Three open baths need a common cover: front, top and rear in one. Forty a year. Measure x from the machine's left side, y from its front edge, z from the floor plate.

- Side walls, 1.5 mm thick, close both ends; their inner faces are at x = 1.5 and 293.5, and they run from y = 39 to at least 285.
- Bath openings: x = 74 to 138, 146.5 to 202.5 and 211.5 to 267.5; all y = 49 to 267. The first has sharp corners, the other two have corners of 11 mm radius. Rims at z = 258, with 5 mm foam on them, to be squeezed to 3.5.
- 13 mm probes dip in at x = 106, 174.5 and 239.5; y = 63 to 249. They travel across with their tips at z = 272.
- Behind: a carriage runs from y = 296 on; cables pass under the rear up to z = 60.

Drips must end in the baths. No finger may reach the live transducers under the first bath from the rear.

The rims and the squeezed foam put the sheet's underside at z = 261.5. With 1.5 mm steel the top is at 263, 9 mm under the travelling tips.

I fold front, top and rear from one laser-cut blank, so there is no seam where the water falls. DC01 is cheap and folds well. The sides are welded on and the whole is then powder coated, cut edges included; that coat is what keeps the steel from rusting, so it must not be chipped.

Each opening is 3 mm smaller than its bath both ways. Along the straight sides, the edges overhang the rims by 1.5 mm and drip into the water. The nearest probe still clears them by 6 mm. The bars between the openings are 11.5 and 12 mm wide.

The corners of the second and third openings need more than the first one's 3 mm radius: over baths of 11 mm, their edges would stand up to 1.2 mm outside the bath and drip onto the rim. These eight corners have a radius of 9.5 mm, which gives the 1.5 mm overhang all round. The foam's openings need the same 9.5 mm there, or water can creep back under the edge to the rim; I ask this of the foam's designer.

The front reaches down to the floor plate. The rear skirt stops at z = 68: low enough to shut off the transducers, high enough for the cables.

The model, in CadQuery:

```python
"""Wash cover. Front, top and rear skirt; the two sides are welded on."""

import cadquery as cq

SHEET = 1.5
SPLIT_X = 295  # between wash module and console
WASH_Y = (39, 285)
WASH_Z = 263
WASH_SKIRT = 195  # down to the cables, so that no finger gets to the transducers
BATH_Y = (49, 267)
TANK_X = 106
TANK_W = 64
TROUGH_X = (174.5, 239.5)
TROUGH_W = 56
TROUGH_R = 11  # corners of the second and third baths
OVERHANG = 1.5  # the cover's edges drip into the baths


def around(middle, size):
    return (middle - size / 2, middle + size / 2)


STATION_X = [around(TANK_X, TANK_W - 2 * OVERHANG), *(around(x, TROUGH_W - 2 * OVERHANG) for x in TROUGH_X)]
STATION_Y = (BATH_Y[0] + OVERHANG, BATH_Y[1] - OVERHANG)
STATION_R = (3, *(TROUGH_R - OVERHANG for _ in TROUGH_X))  # keeps the overhang round the troughs' corners

(front, back), xs = WASH_Y, (SHEET, SPLIT_X - SHEET)
bend = 2 * SHEET  # outside radius, for one thickness' inside radius
cover = (
    cq.Workplane("YZ", origin=(xs[0], 0, 0))
    .moveTo(front, 0)
    .lineTo(front, WASH_Z - bend)
    .tangentArcPoint((bend, bend))
    .lineTo(back - bend, WASH_Z)
    .tangentArcPoint((bend, -bend))
    .lineTo(back, WASH_Z - WASH_SKIRT)
    .lineTo(back - SHEET, WASH_Z - WASH_SKIRT)
    .lineTo(back - SHEET, WASH_Z - bend)
    .tangentArcPoint((-SHEET, SHEET))
    .lineTo(front + bend, WASH_Z - SHEET)
    .tangentArcPoint((-SHEET, -SHEET))
    .lineTo(front + SHEET, 0)
    .close()
    .extrude(xs[1] - xs[0])
)

# the three stations
for (left, right), r in zip(STATION_X, STATION_R):
    station = (
        cq.Workplane("XY", origin=((left + right) / 2, sum(STATION_Y) / 2, WASH_Z))
        .rect(right - left, STATION_Y[1] - STATION_Y[0])
        .extrude(-SHEET)
        .edges("|Z")
        .fillet(r)
    )
    cover = cover.cut(station)

result = cover
```
